- Four of these hang a drone's instrument payload from a fixed plate. The payload is lifted, slid 12 mm, and locked.
- Datum: top face of the payload's own 2 mm plate, z up. An M4 x 8 screw comes up through that plate.
- The fixed plate is 3 mm thick, its underside at z = 9. Each keyhole has a 13 mm entry and a 7.4 mm slot.
- Above the fixed plate there is 10 mm of room.
- A lock elsewhere on the payload pushes up against the fixed plate with about 250 N, and so pulls the studs down on it. A landing adds 35 N for the whole payload.
- Slides in and out several times a day, outdoors.
- 400 a year.

The stud has to slide easily and then sit without play. It is a plain round piece, so it is turned from 6061-T6 bar and anodised against wear.

A 12 mm head, 3.5 mm thick, passes the 13 mm entry and bears on both sides of the 7.4 mm slot. Its top edge is chamfered by 1.5 mm to find the hole. The neck is 7 mm in diameter. Should one stud take all the lock's 250 N, that is 6.5 MPa where the neck is solid.

The foot is 17 mm across, wider than the slot, and 8.7 mm tall. That leaves 0.3 mm under the fixed plate for sliding, which the lock takes up by drawing the head down.

The M4 thread is 7.2 mm deep, and its 3.3 mm drill hole keeps its full width to 8.6 mm, just inside the wide foot. The model leaves out the drill's point, which runs 1 mm further and so 0.9 mm into the neck. At the neck's root the hole is still 3 mm wide and leaves 31.5 mm², so the same 250 N makes 7.9 MPa there. 6061-T6 yields at about 275 MPa, so this does no harm.

The model, in CadQuery:

```python
"""Payload stud."""

import cadquery as cq

ARM_HEIGHT = 311
LEAD_IN = 0.5
PITCH = {2: 0.4, 2.5: 0.45, 3: 0.5, 4: 0.7, 6: 1}
MODULE_Z = -71
DAMPER_H = 10
MOUNT_T = 3
MOUNT_Z = MODULE_Z - DAMPER_H - MOUNT_T
LIDAR_HEIGHT = 130
PAN_Z = (71, 88)
STUD_D, STUD_NECK_D, STUD_HEAD_D, STUD_HEAD_T, STUD_PLAY = 17, 7, 12, 3.5, 0.3      # neck and head
MOUNT_UNDER = ARM_HEIGHT + MOUNT_Z - LIDAR_HEIGHT                # underside of the fixed plate; like PAN_Z, from an axis in the payload, 88 below the datum


def stud_profile():
    """From the head, which rests on the fixed plate."""
    foot = MOUNT_UNDER - PAN_Z[1] - STUD_PLAY
    head = foot + STUD_PLAY + MOUNT_T
    return [(STUD_HEAD_D / 2 - 1.5, head + STUD_HEAD_T), (STUD_HEAD_D / 2, head + STUD_HEAD_T - 1.5), (STUD_HEAD_D / 2, head), (STUD_NECK_D / 2, head), (STUD_NECK_D / 2, foot),
            (STUD_D / 2 - LEAD_IN, foot), (STUD_D / 2, foot - LEAD_IN), (STUD_D / 2, 0)]


STUD_THREAD = 7.2


def make_payload_stud():
    profile = stud_profile()
    return (
        cq.Workplane("XZ")
        .polyline([(0, profile[0][1]), *profile, (0, 0)])
        .close()
        .revolve(360, (0, 0, 0), (0, 1, 0))
        # A blind thread from below, with the tap drill's run-on
        .faces("<Z").workplane().hole(4 - PITCH[4], STUD_THREAD + 2 * PITCH[4])
        .faces("<Z").workplane().hole(4, STUD_THREAD)
    )


result = make_payload_stud()
```
